Design the cross shaft at the foot of a crawler's camera lift. A gas spring turns a crank in its middle, and the shaft must turn two links with it, exactly alike. 300 a year.

All from mid-length: the crank is 14.6 mm wide with a 10 mm bore, and is fixed by a 3 mm pin straight across the shaft at 0. Bronze bushes of 10 mm bore carry the shaft from 18 to 30.9 on each side. The links are 4 mm plates with inner faces at ±31 and 8 mm hexagon holes. One corner of each hexagon lies in line with the cross pin. The links must be held on endways, yet come off with hand tools. The shaft is slid in from one side, through bushes and crank.

The spring gives up to 3.15 N m. A head-on knock on the camera pushes each link with 1.1 kN, square to the shaft. It stands in sewage and is hosed daily.

Sewage and bronze bushes point to 316 stainless. The shaft is turned from bar at one diameter, 9.96 mm, so that it slides through both bushes and the crank with 0.04 mm of play.

Each end is milled to a hexagon of 7.9 mm across flats, 3.8 mm long. Both are cut in line with the cross hole, so the links stand at the same angle once their play is taken up: 0.1 mm across flats lets each turn about 1.3° either way. Hold both links back against the spring's torque while their screws are tightened. The hexagon leaves a shoulder for the link, and ends 0.2 mm inside its outer face. A washer under an M4 screw in the tapped end therefore clamps the link and not the shaft.

The knock governs: 1.1 kN acts 8.5 mm outside the bush's middle, which gives about 97 MPa in bending there. Both links are pushed alike, so the same 9.4 N m runs on between the bushes to the cross hole. If the hole lies in line with the knock, it leaves 52 of the shaft's 97 mm³ of section modulus, and the stress is about 180 MPa. Annealed 316 yields at about 205 MPa, so the shaft holds with little to spare; cold-drawn bar gives more. The spring's torque adds 16 MPa at most. In the reamed 3 mm cross hole, the pin is sheared at about 45 MPa.

The part in CadQuery (millimetres):

```python
"""Lift shaft."""

import math
import cadquery as cq

POINT_ANGLE = 140
RUN = 0.04
HEX_PLAY = 0.1
LINK_T = 4
LINK_X = 23
JOG = 8
SHAFT_D = 10
SHAFT_HEX = 8
SHAFT_X = LINK_X + JOG
SHAFT_END = SHAFT_X + LINK_T - 0.2

# end screw
TAP_D = 4
TAP_PITCH = 0.7
TAP_DEPTH = 8.5
PILOT_D = round(20 * (TAP_D - TAP_PITCH)) / 20
PILOT_DEPTH = TAP_DEPTH + 2 * TAP_PITCH

# cross pin
CROSS_PIN_D = 3

shaft = (
    cq.Workplane("XY")
    .circle((SHAFT_D - RUN) / 2)
    .extrude(SHAFT_END, both=True)
    .faces("<Z or >Z")
    .edges()
    .chamfer(0.8)
)

# Mills flats all round a turned piece.
across_corners = (SHAFT_HEX - HEX_PLAY) / math.cos(math.pi / 6)
waste = (
    cq.Workplane("XY", origin=(0, 0, SHAFT_X))
    .circle(SHAFT_HEX)
    .polygon(6, across_corners)
    .extrude(SHAFT_END - SHAFT_X)
)
shaft = shaft.cut(waste).cut(waste.mirror("XY"))

point = PILOT_D / 2 / math.tan(math.radians(POINT_ANGLE / 2))
end_screw = (
    cq.Workplane("XZ", origin=(0, 0, SHAFT_END))
    .polyline([
        (0, 0),
        (TAP_D / 2, 0),
        (TAP_D / 2, -TAP_DEPTH),
        (PILOT_D / 2, -TAP_DEPTH),
        (PILOT_D / 2, -PILOT_DEPTH),
        (0, -PILOT_DEPTH - point),
    ])
    .close()
    .revolve(360, (0, 0), (0, 1))
)
shaft = shaft.cut(end_screw).cut(end_screw.mirror("XY"))

cross_pin = cq.Workplane("YZ").circle(CROSS_PIN_D / 2).extrude(SHAFT_D, both=True)
result = shaft.cut(cross_pin)
```
